One side of a breaker's mechanism hangs on this plate. The origin is the crossbar's axis, with x toward the line end and y toward the handle. The plate's inner face is 13.3 mm from the mechanism's middle, and a case wall stands at least 2.9 mm outside that face.

Riveted pins with 3.1 mm tails sit at (3, 19), (-21, 32), (27, 42) and (-32, 53). The first, the lever's pivot, pulls with up to 89 N. The crossbar's 12 mm journal passes through at the origin, and the finished mechanism is lowered over it. A 4 mm pin on the crossbar moves on an 18.4 mm radius from -29.4° and must be stopped after 34°. The base offers a flat at y = -16, with M2.5 screws from below at x = -15 and 29, 5.8 mm inward of the face. Output is 30,000 a year.

The distances between the pivots decide whether the toggle snaps and latches, so all of them are pierced at one station of a progressive die. The plate is 1.5 mm mild steel, zinc plated. The pivot holes are 3.2 mm.

A notch 12.3 mm wide, open toward the base, lets the plate drop over the journal. A curved slot 4.4 mm wide clears the moving pin, and its end is the opening stop. That needs no extra piece, and the stop's position comes from the same die. The slot begins 2° below the pin's first position, which gives the pin 0.8 mm free below it and leaves a web of 1.6 mm to the plate's lower edge. Begun 5° below, it would leave a web of only 0.8 mm, about half the sheet's thickness, which would bulge or tear in the die.

Two feet, 12 mm wide, are bent inward, because only 1.4 mm is free on the outside. Sheet of 1.5 mm is too thin for an M2.5 thread, so each foot has a drawn collar that gives 2.5 mm of thread. The outline follows the pivots, with rounded corners.

The part in CadQuery (millimetres):

```python
"""Inner side plate."""

import math

import cadquery as cq

LEDGE = 16
CROSSBAR = cq.Vector(-12, 32)
DRIVE = cq.Vector(4, 23)
LEVER, CRADLE, LATCH, TRIP = cq.Vector(-9, 51), cq.Vector(15, 74), cq.Vector(-33, 64), cq.Vector(-44, 85)
OPEN = 34
STEEL_T, STEEL_BEND = 1.5, 1
RIVET_HOLE_D = 3.2
DOWEL_HOLE = 4.1
JOURNAL_D = 12
FRAME_Z = 13.3
FEET_X, FOOT_W, FOOT_SCREW_Z = (-27, 17), 12, 7.5
SCREW_D = 2.5


def plan():
    return cq.Workplane("XY", origin=(0, 0, -12))


def polar(radius, angle):
    return radius * math.cos(math.radians(angle)), radius * math.sin(math.radians(angle))


def rounded(*corners):
    """Outline through corners (x, y, radius)."""
    points = [corner[:2] for corner in corners]
    outline = cq.Sketch().polygon(points + points[:1])
    for x, y, radius in corners:
        if radius:
            outline = outline.reset().vertices(cq.selectors.NearestToPointSelector((x, y, 0))).fillet(radius)
    return outline.reset()


def collars(y, thickness, places, thread=SCREW_D):
    """Drawn collars on a sheet whose underside lies at depth y, and their tapped holes."""
    return [
        cq.Workplane("XZ", origin=(0, y, 0)).pushPoints(places).circle(d / 2).extrude(-thread)
        for d in (thread + thickness, thread)
    ]


drive, under = DRIVE - CROSSBAR, LEDGE - CROSSBAR.y + 2.6
rear, front = FEET_X[0] - CROSSBAR.x - FOOT_W / 2, FEET_X[1] - CROSSBAR.x + FOOT_W / 2
latch, cradle, trip, lever = LATCH - CROSSBAR, CRADLE - CROSSBAR, TRIP - CROSSBAR, LEVER - CROSSBAR
foot_y = LEDGE - CROSSBAR.y
bend_y = foot_y + STEEL_T + STEEL_BEND

# bent sheet
sheet = (
    cq.Workplane("ZY", origin=(40, 0, 0))
    .moveTo(0, 60)
    .lineTo(0, bend_y)
    .tangentArcPoint((-STEEL_BEND, foot_y + STEEL_T), relative=False)
    .lineTo(-9.5, foot_y + STEEL_T)
    .lineTo(-9.5, foot_y)
    .lineTo(-STEEL_BEND, foot_y)
    .tangentArcPoint((STEEL_T, bend_y), relative=False)
    .lineTo(STEEL_T, 60)
    .close()
    .extrude(80)
)

outline = plan().placeSketch(
    rounded(
        (rear, under, 0), (front, under, 0), (front, 18, 10), (cradle.x + 5.5, cradle.y + 5.5, 5), (-12, 36, 8),
        (latch.x - 2, trip.y + 4.5, 4), (trip.x - 4.5, trip.y + 4.5, 4), (trip.x - 4.5, trip.y - 4.5, 4),
        (latch.x - 5.5, trip.y - 4.5, 1.5), (latch.x - 5.5, latch.y - 6, 10),
    )
).extrude(24)
feet = plan().pushPoints([(x - CROSSBAR.x, under - 2.5) for x in FEET_X]).rect(FOOT_W, 5).extrude(24)

journal = plan().circle(JOURNAL_D / 2 + 0.15).extrude(24)
mouth = plan().center(0, -10).rect(JOURNAL_D + 0.3, 20).extrude(24)

# arc slot for the drive dowel; it begins close below the pin, to keep a web at the plate's lower edge
start = math.degrees(math.atan2(drive.y, drive.x)) - 2
end = start + OPEN + 1.4
middle = (start + end) / 2
r = (DOWEL_HOLE + 0.3) / 2
inner, outer = drive.Length - r, drive.Length + r
start_cap = cq.Vector(*polar(drive.Length, start)) + cq.Vector(*polar(r, start - 90))
end_cap = cq.Vector(*polar(drive.Length, end)) + cq.Vector(*polar(r, end + 90))
slot = (
    plan()
    .moveTo(*polar(outer, start))
    .threePointArc(polar(outer, middle), polar(outer, end))
    .threePointArc((end_cap.x, end_cap.y), polar(inner, end))
    .threePointArc(polar(inner, middle), polar(inner, start))
    .threePointArc((start_cap.x, start_cap.y), polar(outer, start))
    .close()
    .extrude(24)
)

rivets = (
    plan()
    .pushPoints([(p.x, p.y) for p in (latch, cradle, trip, lever)])
    .circle(RIVET_HOLE_D / 2)
    .extrude(24)
)

drawn, tapped = collars(foot_y, STEEL_T, [(x - CROSSBAR.x, FOOT_SCREW_Z - FRAME_Z) for x in FEET_X])

result = (
    sheet.intersect(outline.union(feet))
    .cut(journal)
    .cut(mouth)
    .cut(slot)
    .cut(rivets)
    .union(drawn)
    .cut(tapped)
)
```
